This part closes the arm roots of a quadcopter from above and carries its flight boards. All positions are from the middle of the boards, x across and y aft.

Four arms, 15 mm wide and 6 mm thick, lie under it on a 3 mm floor, at 16.5° forward and 43° aft of straight across. M3 x 12 screws come up through floor and arms at (±18.8, -35.1), (±45.6, -43.0), (±14.4, 44.2) and (±44.4, 72.2). They must find their threads here, and arms must come out without anyone reaching above the boards. Thrust pushes up with at most 83 N at one screw.

Boards mount on a 30.5 mm square (M3), a 20 mm square (M2) or a 25.5 mm square turned 45° (M3). Posts of 5 mm at (±19.5, -50) and (±18, 72) must stay clear. Yearly need: 400.

The screws need captive threads, and a thread cut in thin laminate would strip. So the plate is 2 mm carbon-epoxy sheet (3K twill), routed, with eight reamed 4.2 mm seats for knurled press nuts. Their flanges sit on top, so an upward push on the plate pulls them tighter into it. A nut shank of 1.8 mm ends 0.2 mm inside the plate, which therefore bears on the arm and not on the nut. A small countersink leads each knurl in.

With 3 + 6 + 2 mm to pass, a 12 mm screw reaches 1 mm beyond the plate's top, into the nut's flange.

Ears 15.6 mm wide cover the arms to 6.5 mm past the outer screws. Along the centre line the plate runs only from y -38.5 to 52, clear of all four posts. The three board patterns are plain clearance holes in the solid middle. Fillets of 8 to 12 mm join the ears to the body where the arm loads turn into it.

The part in CadQuery (millimetres):

```python
"""Clamp plate."""

import math
import cadquery as cq

M2_HOLE = 2.2
M3_HOLE = 3.2
PRESS_NUT_SEAT = 4.2
CHAMFER = 0.3
CLAMP_T = 2
MOTOR_X = 130
FRONT_ARM = {"motor_y": -68, "sweep": -16.5, "screws": (-116, -88), "ear": -81.5, "blend": 8}
REAR_ARM = {"motor_y": 152, "sweep": 43, "screws": (-158, -117), "ear": -110.5, "blend": 12}
EAR_W = 15.6
EAR_CHAMFER = 2.5
EAR_R = 2
STACK_SMALL, STACK_MIDDLE, STACK_LARGE = 20, 25.5, 30.5
WAIST_X = 26
CLAMP_FRONT_Y, CLAMP_REAR_Y, CLAMP_BLEND = -38.5, 52, 12


def flipped(corners):
    """The same corners on the other side of the centre line x = 0."""
    return [(-c[0], *c[1:]) for c in corners]


def both_sides(*points):
    return [(side * x, y) for x, y in points for side in (1, -1)]


def on_arm(arm, u, v=0):
    """Where a point of the right arm lies in plan."""
    a = math.radians(arm["sweep"])
    return MOTOR_X + u * math.cos(a) - v * math.sin(a), arm["motor_y"] + u * math.sin(a) + v * math.cos(a)


def u_at(arm, x, v):
    """How far along the right arm its line v crosses a given x."""
    a = math.radians(arm["sweep"])
    return (x - MOTOR_X + v * math.sin(a)) / math.cos(a)


def x_at(arm, y, v):
    """The x at which the right arm's line v crosses a given y."""
    a = math.radians(arm["sweep"])
    return on_arm(arm, (y - arm["motor_y"] - v * math.cos(a)) / math.sin(a), v)[0]


def ear(arm, x_front, r_front, x_rear, r_rear):
    """The corners of a plate's ear along an arm, from its front root round to its rear root."""
    v, end, c = EAR_W / 2, arm["ear"], EAR_CHAMFER
    tip = [(end - c, -v), (end, c - v), (end, v - c), (end - c, v)]
    return [(*on_arm(arm, u_at(arm, x_front, -v), -v), r_front), *[(*on_arm(arm, *p), EAR_R) for p in tip],
            (*on_arm(arm, u_at(arm, x_rear, v), v), r_rear)]


ARM_SCREWS = both_sides(*[on_arm(arm, u) for arm in (FRONT_ARM, REAR_ARM) for u in arm["screws"]])

half = [*ear(FRONT_ARM, x_at(FRONT_ARM, CLAMP_FRONT_Y, -EAR_W / 2), CLAMP_BLEND, WAIST_X, FRONT_ARM["blend"]),
        *ear(REAR_ARM, WAIST_X, REAR_ARM["blend"], x_at(REAR_ARM, CLAMP_REAR_Y, EAR_W / 2), CLAMP_BLEND)]
corners = half + flipped(half)[::-1]

plate = cq.Workplane("XY").polyline([c[:2] for c in corners]).close().extrude(CLAMP_T)
for x, y, radius in corners:
    plate = plate.edges(cq.selectors.NearestToPointSelector((x, y, CLAMP_T / 2))).fillet(radius)

plate = (
    plate.faces(">Z").workplane(origin=(0, 0, CLAMP_T))
    .rarray(STACK_LARGE, STACK_LARGE, 2, 2).hole(M3_HOLE)
    .rarray(STACK_SMALL, STACK_SMALL, 2, 2).hole(M2_HOLE)
    .polarArray(STACK_MIDDLE / math.sqrt(2), 0, 360, 4).hole(M3_HOLE)
    .pushPoints(ARM_SCREWS).cskHole(PRESS_NUT_SEAT, PRESS_NUT_SEAT + 2 * CHAMFER, 90)
)

result = plate
```
